People pull a cabinet door open with this, using two or three fingers and up to 30 N. It mounts on the flat front of a door bar 40 mm wide and 15 thick, over two 4.5 mm holes 96 apart on the bar's centre line; M4 x 25 screws come through from inside, so 10 mm of thread stands out of the front. It gets touched with damp hands and wiped often, and our shop can pay for a small tool at 20,000 pieces a year.

Zinc die-casting gives bar and posts in one piece, with a smooth skin for nickel plating. The bar is 120 x 11.5 x 4.5 with a rounded front edge, and stands 18 mm off the door on two posts, which is room for fingertips.

The shape follows the die. The posts grow from 8 mm at the door to 9 at the bar, the bar's edges slope 3 degrees, and a 0.8 mm fillet joins post and bar. The bar's back edge, where the fingers pull, has a 0.4 mm radius, which just clears the fillets of the posts. Left sharp, it would dig into the fingers, and the die would part right there, so it could carry flash as well. The die parts where the radius meets the bar's side, and the flash is trimmed off before plating.

Each post is cored with a tapered pin, 3 mm down to 2.6, to a depth of 9 mm, because a solid post would cast porous just where the thread goes. The core is then drilled 3.3 to a depth of 15 and tapped M4 for 12. The screw enters 10, so it clamps the door before it runs out of thread. The wall round the thread is 2 mm at the foot.

The core pin stops at 9 mm because handbooks allow a 3 mm core in zinc about that depth. Over the post's full 18 mm it would be twice as long, and would soon bend or break. The drill cuts its last 6 mm from solid metal, where pores can reach only the last 1 mm of the screw's grip.

The part in OpenSCAD (millimetres):

```openscad
// Handle.

$fn = 96;

HANDLE_PITCH = 96;
HANDLE_L = 120;
HANDLE_W = 11.5;
HANDLE_T = 4.5;
POST_D = 8;
POST_H = 18;
HANDLE_THREAD = 4;
THREAD_DEPTH = 12;
TAP_DRILL = 3.3;
TAP_DRILL_DEPTH = 15;
BACK_R = 0.4;  // where the fingers pull; it just clears the posts' fillets
CAST_DRAFT = 3;

POST_POINTS = [[-HANDLE_PITCH / 2, 0], [HANDLE_PITCH / 2, 0]];
POST_FLARE = 0.5;
POST_FILLET = 0.8;

eps = 0.01;

function arc(centre, r, from, to, steps = 24) =
    [for (i = [0 : steps])
        let (a = from + (to - from) * i / steps)
        centre + r * [cos(a), sin(a)]];

// Centre of a fillet that touches the drafted side, at height z in the grip.
function grip_fillet_centre(r, z) =
    [HANDLE_W / 2 - z * tan(CAST_DRAFT) - r / cos(CAST_DRAFT), z];

module grip_end() {
    top_r = HANDLE_T / 2;
    rotate_extrude()
        polygon(concat(
            [[0, 0]],
            arc(grip_fillet_centre(BACK_R, BACK_R), BACK_R, -90, CAST_DRAFT),
            arc(grip_fillet_centre(top_r, HANDLE_T - top_r), top_r, CAST_DRAFT, 90),
            [[0, HANDLE_T]]
        ));
}

module grip() {
    hull()
        for (side = [-1, 1])
            translate([side * (HANDLE_L - HANDLE_W) / 2, 0, 0])
                grip_end();
}

module post() {
    slope = atan(POST_FLARE / POST_H);
    fillet_z = POST_H - POST_FILLET;
    fillet_x = POST_D / 2 + fillet_z * tan(slope) + POST_FILLET / cos(slope);
    rotate_extrude()
        polygon(concat(
            [[0, 0], [POST_D / 2, 0]],
            arc([fillet_x, fillet_z], POST_FILLET, 180 - slope, 90),
            [[fillet_x, POST_H + eps], [0, POST_H + eps]]
        ));
}

// The posts stand on z = 0.
module handle_casting() {
    translate([0, 0, POST_H])
        grip();
    for (p = POST_POINTS)
        translate(p)
            post();
}

module thread_holes() {
    for (p = POST_POINTS)
        translate([p.x, p.y, -eps])
            cylinder(d = HANDLE_THREAD, h = THREAD_DEPTH + eps);
}

module tap_holes() {
    for (p = POST_POINTS)
        translate([p.x, p.y, -eps])
            cylinder(d = TAP_DRILL, h = TAP_DRILL_DEPTH + eps);
}

difference() {
    handle_casting();
    thread_holes();
    tap_holes();
}
```
